Hollow motor shaft for a robot joint, 300 a year, up to about 2,600 rpm and 1.4 N m, in a greased housing.

All distances run back from the floor of the wave generator's recess, which is 30.02 across and 2 deep, with four M3 clearance holes on a 23.5 circle.

- Ball bearings 30 × 42 × 7 at 3.5 to 10.5 and 37.5 to 44.5. A spring pushes the rear one's outer ring forward with 200 N.
- Magnet rotor, bore 40, at 14.5 to 36.5, bonded on from behind.
- Brake disc at 48 to 50. Its 28.06 bore has two flats 26.06 apart. The brake body around it has a 32 bore.
- Encoder ring, bore 24.97, at 59.5 to 63.
- A 16 mm cable tube runs through the middle at another speed. Its bearing, 15 × 21 × 4, sits at 55 to 59 inside the shaft.

The order of the parts along the shaft sets its steps. Diameters fall from the rotor toward both ends, so one bearing goes on from the front, and rotor, rear bearing, brake disc and encoder ring go on from behind.

It is turned from 7075-T6. The wall under the encoder ring is only 2 mm, because the tube's bearing needs a 21 bore inside a 25 outside, and the strong alloy guards that against yielding, though it is hardly stiffer than other aluminium. The main bore is 17, half a millimetre clear of the cable tube all round.

The journals are 30.01, a light press in the bearings. The rotor's seat is 39.97, which leaves room for adhesive, and a 42 collar in front sets its position. Two flats, 26 across, drive the brake disc and let it slide. The front end enters the wave generator's recess and has four M3 threads to hold it.

CAD program (FreeCAD, mm):

```python
"""Rotor shaft 25. The floor of the wave generator's recess, from which the brief measures, lies at z = -60, and back is toward -z."""

import math
import FreeCAD as App
import Part
from FreeCAD import Vector

THREADS = {3: 0.5}  # pitch
BEARING_GRIP = 0.01

# The sizes of one drive, with its levels. The output face is z = 0 and the motor lies below.
flange_t, gap, clamp_t = 5.5, 3.5, 4
race_w, lip = 13, 3
cup_l, ring_w = 22, 10
ball, ball_w = (30, 42), 7
shaft_bore = 17
tail, steady_ball = (28, 26, 25), (21, 4)
stator = (70, 51, 40)
stack, coil, plug, seat_t, brake_l = 18, 5, 2, 4, 15
spring = (35, 41.6, 0.6, 1, 0.6)
# screws: thread, length, circle, count, first angle
wave = (3, 10, 23.5, 4, 0)

z_clamp = -flange_t - gap
z_race = z_clamp - clamp_t
z_seat = z_race - race_w
z_rim = z_seat - lip
z_cup = z_rim - 1
z_ring = z_cup - cup_l
z_wave = z_ring - ring_w
z_wall = z_wave - 0.5
z_mount = z_wall - 1 - ball_w
z_stack = z_mount - 1 - coil
z_tail = z_stack - stack - coil - 1
z_end = z_tail - plug
z_brake = z_end - seat_t
z_ball = z_brake + 1 + spring[3]
z_rear = z_brake - brake_l
z_steady = z_rear + 2.5


def polar(r, angle, z=0):
    return r * math.cos(math.radians(angle)), r * math.sin(math.radians(angle)), z


def circle_of(screws, z=0):
    """The places of a circle of screws."""
    _, _, pcd, count, first = screws
    return [Vector(*polar(pcd / 2, first + k * 360 / count, z)) for k in range(count)]


def broken(points):
    """An outline whose corners (a, b, chamfer) are cut off."""
    out = []
    for k, p in enumerate(points):
        if len(p) == 2:
            out.append(p)
            continue
        for q in (points[k - 1], points[(k + 1) % len(points)]):
            t = p[2] / math.hypot(q[0] - p[0], q[1] - p[1])
            out.append((p[0] + (q[0] - p[0]) * t, p[1] + (q[1] - p[1]) * t))
    return out


def turned(points):
    """A round piece, from the corners (r, z) of its half section."""
    corners = [Vector(r, 0, z) for r, z in broken(points)]
    face = Part.Face(Part.makePolygon(corners + corners[:1]))
    return face.revolve(Vector(0, 0, 0), Vector(0, 0, 1), 360)


def tapped(d, length, places):
    """Blind threads for screws that go in by length: tapped 1.6 pitches and drilled 3.5 pitches deeper."""
    pitch = THREADS[d]
    depth, thread = length + 3.5 * pitch, length + 1.6 * pitch
    r = d / 2
    core = r - pitch / 2
    tool = turned([(0, -depth - 0.36 * core), (core, -depth), (core, -thread), (r, -thread), (r, 0.5), (0, 0.5)])
    return [tool.translated(place) for place in places]


# The hollow shaft: wave generator, bearing, rotor, bearing, brake disc and encoder ring, in that order. The cable tube's bearing sits in its tail.
journal, seat, z_rotor, z_rear_ball = (ball[0] + BEARING_GRIP) / 2, stator[2] / 2 - 0.015, z_stack + 2, z_ball + ball_w
steady, floor = (steady_ball[0] - BEARING_GRIP) / 2, z_steady + steady_ball[1]
section = [(shaft_bore / 2, z_wave + 2), (journal, z_wave + 2, 0.3), (journal, z_mount), (journal + 1, z_mount), (journal + 1, z_rotor + 1.5),
           (seat + 1, z_rotor + 1.5), (seat + 1, z_rotor),
           (seat, z_rotor), (seat, z_rotor - stack - 4, 0.4), (journal + 1, z_rotor - stack - 4), (journal + 1, z_rear_ball), (journal, z_rear_ball),
           (journal, z_ball + 0.3), (tail[0] / 2, z_ball + 0.3 + tail[0] / 2 - journal),
           (tail[0] / 2, z_rear + 2), (tail[2] / 2, z_rear + 2), (tail[2] / 2, z_rear - 1.5, 0.3), (steady, z_rear - 1.5, 0.3), (steady, floor),
           (steady - 1, floor), (steady - 1, floor + 0.5), (shaft_bore / 2, floor + 0.5)]
shaft = turned(section)

# two flats drive the brake disc
flats = [Part.makeBox(tail[0], 4, brake_l, Vector(-tail[0] / 2, y, z_brake - 0.5 - brake_l))
         for y in (tail[1] / 2, -tail[1] / 2 - 4)]
threads = tapped(wave[0], wave[1] + wave[0] + 2 - ring_w, circle_of(wave, z_wave + 2))

result = shaft.cut(flats + threads)
Part.show(result)
```
